- Separates two 19-inch rack bays in a desk and supports shelf and worktop. Points are (y from front edge, z from floor).
- Rack rails back to back, 18 mm apart, faces leaning back 31° through (541, 822). Screws, one face: (530, 767), (552, 803), (573, 839); other: (540, 784), (562, 820), (584, 856).
- Worktop underside z = 740, back to y = 475: bolt y = 384, dowels 288, 416.
- Shelf underside z = 881, y = 575 to 815: bolts 647, 775, dowel 711.
- Apron, 18 thick: front face y = 558, top z = 722; bolt z = 616, dowels 552, 680.
- Knee board: back leans 44° through (467, 502); bolt there, dowel 32 mm up the slope.
- A beam under the worktop ends at y = 195. Knees need z below 600 free to y = 300.
- 314 N down; 245 N from knees.
- 1,200 a year, two per desk.

The 314 N should not hang on dowels, so the board has a step that sits on the apron's top edge, at about 1.1 MPa. A router leaves a radius in an inside corner, which would ride on the apron. A slanted relief, 13 × 26 mm, moves that 7 mm radius clear of it.

In front, an arm runs forward under the worktop to y = 218.5 once banded, behind the beam and above the knees. A spur, 38 mm wide as cut, goes down the apron's front and ends against the knee board's back, so a push there passes up the divider into the worktop and shelf.

Routed 18 mm melamine-faced MDF fills the gap between the rails. The edges in view are banded; those that seat on other boards, and the hidden ones beside the apron and behind the knee board, stay bare.

Five cam bores open on one face, 24 mm from the edges that they serve. The rail screws' pilots go right through and are staggered by 20 mm or more. So all face drilling is done from one side, and the same piece serves in both places.

The part in FreeCAD (millimetres):

```python
"""Divider, drawn flat: X is the brief's y from the front edge, Y its z from the floor."""

import FreeCAD as App
import Part
from FreeCAD import Vector
from math import cos, radians, sin, tan

THICK, THIN = 25, 18
BAND = 1.5
CORNER, NOOK, SWEEP = 3, 7, 30  # outline radii as cut: outside, tight inside, open bends
DESK_H = 765
ARM_TOP = DESK_H - THICK
GLIDE_H = 5
SOLE = GLIDE_H + BAND
HEIGHT = 902
LEAN, BACK_LEAN = 31, 44
TOE = 39
SHELF_Y = 695
SHELF_DROP = 3
SHELF_UNDER = HEIGHT - SHELF_DROP - THIN
APRON_W, APRON_Y, APRON_Z = 212, 567, 616  # its top, 1 mm under the lowest U, rests a loose unit
APRON_FACE, APRON_TOP, APRON_BOTTOM = APRON_Y - THIN / 2, APRON_Z + APRON_W / 2, APRON_Z - APRON_W / 2
KNEE_Y = 461
KNEE_Z = 508
SPUR_Z, SPUR_W = 595, 38  # below this it runs straight down
PROP_END, PROP_DEPTH = -24, 42  # the spur's end: up the knee board from its middle, and behind it
RELIEF_W, RELIEF_H = 13, 26  # keeps the cutter's radius off the apron's edge
DIVIDER_NOSE, DIVIDER_ELBOW = (220, 715), (490, 660)
DIVIDER_BACK = 810
DIVIDER_BACK_Z = 800
RAIL_Z, RAIL_SETBACK = 821.5, 12
RAIL_SCREWS = (-52, -10, 32)
RAIL_SCREW_BACK = 19
CAM_EDGE = 24
CAM_BORE, CAM_WAY = (15, 13.5), (8, CAM_EDGE)
DOWEL_D, DOWEL_L, DOWEL_GRIP, DOWEL_ROOM = 8, 30, 11.5, 0.5
DOWEL_EDGE = (DOWEL_D, DOWEL_L - DOWEL_GRIP + DOWEL_ROOM)
SCREW_PILOT = (2.8, THIN)
DIVIDER_ARM_FITTINGS = (384,), (288, 416)
DIVIDER_TOP_FITTINGS = (-48, 80), (16,)
DIVIDER_SPUR_FITTINGS = (0,), (-64, 64)
DIVIDER_PROP_FITTINGS = (0,), (32,)

KNEE_UP = Vector(sin(radians(BACK_LEAN)), cos(radians(BACK_LEAN)), 0)
KNEE_BACK = Vector(cos(radians(BACK_LEAN)), -sin(radians(BACK_LEAN)), 0)


def leaning(foot, angle, z):
    """The point at height z on an edge that leans back from a foot."""
    return foot + (z - SOLE) * tan(radians(angle)), z


def behind_knee(up, depth):
    """The point so far up the knee board from its middle, and so deep behind it."""
    point = Vector(KNEE_Y, KNEE_Z, 0) + KNEE_BACK * (THIN / 2 + depth) + KNEE_UP * up
    return point.x, point.y


# each joint's start, the way along the edge, the way into the divider, and its (cams, dowels)
JOINTS = [
    ((0, ARM_TOP), Vector(1, 0, 0), Vector(0, -1, 0), DIVIDER_ARM_FITTINGS),
    ((SHELF_Y, SHELF_UNDER), Vector(1, 0, 0), Vector(0, -1, 0), DIVIDER_TOP_FITTINGS),
    ((APRON_FACE, APRON_Z), Vector(0, 1, 0), Vector(-1, 0, 0), DIVIDER_SPUR_FITTINGS),
    (behind_knee(0, 0), KNEE_UP, KNEE_BACK, DIVIDER_PROP_FITTINGS),
]
RACK_IN = Vector(cos(radians(LEAN)), -sin(radians(LEAN)), 0)  # the way a unit slides in
RACK_UP = Vector(sin(radians(LEAN)), cos(radians(LEAN)), 0)
RAIL_Y = leaning(TOE + RAIL_SETBACK, LEAN, RAIL_Z)[0]
# the same rail is turned end for end on the other face, so the screws miss each other
SCREWS = [Vector(RAIL_Y, RAIL_Z, 0) + RACK_UP * (hand * x) + RACK_IN * RAIL_SCREW_BACK
          for hand in (1, -1) for x in RAIL_SCREWS]


def outline(corners):
    """An upright board's profile from its corners, each ((y, z), radius)."""
    points = [Vector(y, z, 0) for (y, z), radius in corners]
    bends = []  # each corner's start, middle and end
    for i, (_, radius) in enumerate(corners):
        point = points[i]
        if not radius:
            bends.append((point, None, point))
            continue
        back = (points[i - 1] - point).normalize()
        ahead = (points[(i + 1) % len(points)] - point).normalize()
        half = back.getAngle(ahead) / 2
        reach = radius / tan(half)
        middle = point + (back + ahead).normalize() * (radius / sin(half) - radius)
        bends.append((point + back * reach, middle, point + ahead * reach))
    edges = []
    for i, (start, middle, end) in enumerate(bends):
        edges.append(Part.LineSegment(bends[i - 1][2], start).toShape())
        if middle is not None:
            edges.append(Part.Arc(start, middle, end).toShape())
    return Part.Face(Part.Wire(edges))


def drill(point, way, diameter, depth):
    """The cylinder that a drill clears from a point, going the given way."""
    return Part.makeCylinder(diameter / 2, depth, point, way)


SPUR_Y = APRON_FACE - SPUR_W
PROP_TOP = behind_knee((SPUR_Y - behind_knee(0, 0)[0]) / KNEE_UP.x, 0)
ARM_EDGE = [((DIVIDER_NOSE[0], ARM_TOP), 0), (DIVIDER_NOSE, CORNER), (DIVIDER_ELBOW, SWEEP), ((SPUR_Y, SPUR_Z), SWEEP)]
BACK_EDGE = [((SHELF_Y, APRON_TOP), SWEEP), ((DIVIDER_BACK, DIVIDER_BACK_Z), SWEEP), ((DIVIDER_BACK, SHELF_UNDER), 0)]
DIVIDER_CORNERS = [*ARM_EDGE, (PROP_TOP, NOOK), (behind_knee(PROP_END, 0), CORNER), (behind_knee(PROP_END, PROP_DEPTH), CORNER),
                   ((APRON_FACE, APRON_BOTTOM), CORNER), ((APRON_FACE, APRON_TOP - RELIEF_H), CORNER),
                   ((APRON_FACE - RELIEF_W, APRON_TOP), NOOK), *BACK_EDGE,
                   (leaning(TOE + RAIL_SETBACK, LEAN, SHELF_UNDER), 0), (leaning(TOE + RAIL_SETBACK, LEAN, ARM_TOP), NOOK)]
profile = outline(DIVIDER_CORNERS)
thickness = THIN

part = profile.translated(Vector(0, 0, -thickness / 2)).extrude(Vector(0, 0, thickness))

face = Vector(0, 0, thickness / 2)
down = Vector(0, 0, -1)
holes = [drill(screw + face, down, *SCREW_PILOT) for screw in SCREWS]

for start, along, into, (cams, dowels) in JOINTS:
    start = Vector(*start, 0)
    for s in cams:
        holes.append(drill(start + along * s + into * CAM_EDGE + face, down, *CAM_BORE))
        holes.append(drill(start + along * s, into, *CAM_WAY))
    for s in dowels:
        holes.append(drill(start + along * s, into, *DOWEL_EDGE))

for hole in holes:
    part = part.cut(hole)

result = part
Part.show(result)
```
